This is the soft end of a vibrating massage tool, the part that touches the patient's belly. It's formed round an existing steel core. Heights are measured down from the core's top face.

- Core: 9 mm neck from 0 to 11.1 mm, then a 14 mm flange down to 17.1 mm. A threaded stem seats on the top face, which must stay bare.
- Skin contact has to lie 28.1 mm down.
- It presses with up to 20 N while moving 5 mm up and down at 20 Hz, and should feel like a palm with fingertips.
- A 30 mm ball swings past alongside; its axis comes no closer than 30.9 mm to the core's axis.
- It's wiped after each patient and mustn't come off its core.
- Five a year.

Skin contact and wiping call for silicone. I press it over the core in a simple mould, which is enough for five a year.

The palm is 24 mm across. With the ball at its nearest, 30.9 - 15 - 12 leaves 3.9 mm between them. The face is flat, with an edge rounded by 1.5 mm, and carries seven round bumps: one in the middle and six on a 13 mm circle. They stand 2 mm proud and reach the 28.1 mm level, so they're felt first, and the flat takes over as the pressure rises.

Below the flange lie 9 mm of solid silicone, so no steel edge can be felt. Above it, the silicone closes in round the neck. The flange is therefore locked in by shape as well as by the bond, and the tip can't be pulled off easily. It stops 2 mm below the core's top, which leaves the seat for the stem bare.

CAD program (FreeCAD, mm):

```python
"""Vibration tip. z points up, and its origin lies on the axis, 13.1 below the core's top face."""

import math
import FreeCAD as App
import Part
from FreeCAD import Vector

ROCKER_Z = -53.9
CELL_H = 19
CELL_NECK = 7
TIP_D = 30
TIP_Z = -93
PALM_D = 24


def polar(r, angle, z=0.0):
    return Vector(r * math.cos(math.radians(angle)), r * math.sin(math.radians(angle)), z)


def ring(d, count, z=0.0):
    return [polar(d / 2, k * 360 / count, z) for k in range(count)]


CORE_TOP = ROCKER_Z - CELL_NECK - CELL_H - TIP_Z


def make_core():
    lead_in = Part.makeCone(6.5, 7, 0.5, Vector(0, 0, -4))
    flange = Part.makeCylinder(7, 5.5, Vector(0, 0, -3.5))
    stem = Part.makeCylinder(4.5, CORE_TOP - 2, Vector(0, 0, 2))
    return lead_in.multiFuse([flange, stem]).removeSplitter()


def palm_form():
    """A flat palm with seven bumps."""
    face = 2 - TIP_D / 2
    lower = Part.makeCone(PALM_D / 2 - 1, PALM_D / 2, -face, Vector(0, 0, face))
    rim = [e for e in lower.Edges if abs(e.CenterOfMass.z - face) < 1e-3]
    lower = lower.makeFillet(1.5, rim)
    upper = Part.makeCone(PALM_D / 2, 7, CORE_TOP - 2)
    centres = [Vector(0, 0, face + 0.5)] + ring(13, 6, face + 0.5)
    bumps = [Part.makeSphere(2.5, c) for c in centres]
    return lower.multiFuse([upper] + bumps).removeSplitter()


def over_core(form):
    return form.cut(make_core()).removeSplitter()


def make_vibration_tip():
    return over_core(palm_form())


result = make_vibration_tip()
Part.show(result)
```
